The electrical equipment in a telescope mount's welded base is reached through its back wall. 20 a year, outdoors in rain. x runs from the middle, z from the pier.

- Welded to end walls at x = ±660, decks at z = 409 from there in to x = ±429, flanks falling inward at 45° to a trough floor whose top is at z = 331, and a bottom plate at z = 155. All are 5 mm stainless.
- Equipment trays, 284 mm wide and reaching from z = 185 to 285, slide out at x = ±475.
- Two fan ducts of 114 mm pass at x = ±66, z = 242.5.
- Three gasketed hatches, 356 x 161 mm, cover these places. Each has six M5 screws, at 0 and ±140 across and ±71.5 up and down.
- A lid over the trough is held by M5 screws at x = ±237, z = 315.
- A 22 mm emergency stop button needs a place clear of the hatches.
- Water on the trough must run off backwards.

The wall is 5 mm 304 like the sheets it is welded to, laser-cut, then drilled and tapped. M5 in 5 mm gives six turns of thread, enough for hatch and lid screws, so no nuts are needed behind.

All three windows are 320 x 125 mm with 12 mm corners, centred at z = 242.5. A tray passes with 18 mm to spare on each side, and one size of hatch fits everywhere. The hatch laps the wall by 18 mm all round, which gives the gasket its land.

Between windows stand posts 155 mm wide. They keep the wall stiff in shear, and the stop button sits in the middle of one, at x = -237, z = 245.

The top edge in the trough is at z = 329, 2 mm below the floor, so water isn't dammed. That leaves 24 mm over the middle window, backed by the trough floor welded along it.

The model, in build123d:

```python
"""Back wall. It ends under the trough's lid, so that rain runs off at the back.
Drawn lying flat: y here is the brief's z, the height over the pier, and z here runs inward from the wall's outer face."""

from math import dist
from typing import NamedTuple
from build123d import *

LEAD = 0.5  # lead-in chamfer
GLAND_D = 32
SHEET, BEND_R = 5, 7
BOX_X = 660
BOX_Z = 155
DECK_Z = 409
TROUGH_X, TROUGH_Z = 356, 336
DECK_X = TROUGH_X + DECK_Z - TROUGH_Z  # flanks of 45 degrees
BAY_X, WINDOW_W, WINDOW_Z, WINDOW_H, WINDOW_R = 475, 320, 180, 125, 12
HATCH_LAP = 18
HATCH_PITCH = 140
GASKET_T = 3
GASKET_SQUEEZE = 1
LID_T = 3
LID_TAB_X = 237
LID_BOLT_Z = 315
LID_Z = TROUGH_Z - LID_T
FRAME_Z = LID_Z - GASKET_T + GASKET_SQUEEZE
BUTTON_X = 237
BUTTON_Z = 245
BUTTON_HOLE_D = 22.5
PITCH = {3: 0.5, 4: 0.7, 5: 0.8, 6: 1, 8: 1.25, 10: 1.5, 12: 1.75, GLAND_D: 1.5}  # the glands' thread is a fine one
UP, DOWN = (0, 0, 1), (0, 0, -1)
BOTH = (1, -1)


class Holes(NamedTuple):
    """Like holes: their mouths, the way these face, and a counterbore (diameter, depth) if they have one."""
    name: str
    at: list
    d: float
    depth: float
    kind: str = "drilled"
    through: bool = False
    sink: tuple = (0, 0)
    up: tuple = UP

    @property
    def core(self):
        """Diameter and depth of the drilled hole under a thread or a reamed seat."""
        if self.kind == "tapped":
            return round(self.d - PITCH[self.d] + 0.01, 1), self.depth + 2.5 * PITCH[self.d]
        return self.d - 0.15, self.depth + 1.5

    def mouths(self, below=0):
        return [Plane(Vector(p) - Vector(self.up) * below, z_dir=self.up).location for p in self.at]

    def seats(self, frame=Location()):
        """Where the heads of its screws bear."""
        return [frame * place for place in self.mouths(self.sink[1])]


def drill(*patterns):
    """Cuts hole patterns into the part that is being built."""
    for holes in patterns:
        blind = {"tapped": [(holes.d, holes.depth), holes.core], "reamed": [(holes.d, holes.core[1])]}
        steps = [*([holes.sink] if holes.sink[0] else []), *(blind[holes.kind] if holes.kind in blind and not holes.through else [(holes.d, holes.depth)])]
        tops = [0, *(depth for _, depth in steps)]
        with BuildPart(mode=Mode.PRIVATE) as hole:
            revolve(section([(0, 0), *(p for (d, depth), top in zip(steps, tops) for p in ((d / 2, -top), (d / 2, -depth))), (0, -tops[-1])]), Axis.Z)
        with Locations(*holes.mouths()):
            add(hole.part, mode=Mode.SUBTRACT)


def mirrored(points):
    """A closed outline from its right half."""
    return [*points, *((-x, y) for x, y in reversed(points))]


def section(points, chamfers=(), size=LEAD):
    """Half section of a turned piece from (radius, height) points; the listed corners are chamfered."""
    with BuildSketch(Plane.XZ) as half:
        with BuildLine():
            Polyline(*points, close=True)
        make_face()
        if chamfers:
            chamfer([v for v in half.vertices() if any(dist((v.X, v.Y), points[k]) < 1e-6 for k in chamfers)], size)
    return half.sketch


def wall_outline(sill):
    with BuildSketch() as shape:
        Polygon(*mirrored([(BOX_X, BOX_Z), (BOX_X, DECK_Z), (DECK_X, DECK_Z), (TROUGH_X - TROUGH_Z + sill, sill)]), align=None)
        fillet(shape.vertices().group_by(Axis.Y)[-1], BEND_R + SHEET)
    return shape.sketch


HATCH_BOLT_XY = [(i * HATCH_PITCH, j * (WINDOW_H + HATCH_LAP) / 2) for i in (-1, 0, 1) for j in BOTH]
WINDOWS = [(x, WINDOW_Z + WINDOW_H / 2) for x in (-BAY_X, 0, BAY_X)]
BACK_WALL_HOLES = [
    HATCH_TAPS := Holes("hatch screws", [(x + u, y + v, 0) for x, y in WINDOWS for u, v in HATCH_BOLT_XY], 5, SHEET, "tapped", True, up=DOWN),
    LID_TAPS := Holes("lid screws", [(i * LID_TAB_X, LID_BOLT_Z, 0) for i in BOTH], 5, SHEET, "tapped", True, up=DOWN),
    Holes("stop button", [(-BUTTON_X, BUTTON_Z, 0)], BUTTON_HOLE_D, SHEET, through=True, up=DOWN),
]

with BuildPart() as wall:
    with BuildSketch():
        add(wall_outline(FRAME_Z - 2))
        with Locations(*WINDOWS):
            RectangleRounded(WINDOW_W, WINDOW_H, WINDOW_R, mode=Mode.SUBTRACT)
    extrude(amount=SHEET)
    drill(*BACK_WALL_HOLES)

result = wall.part
```
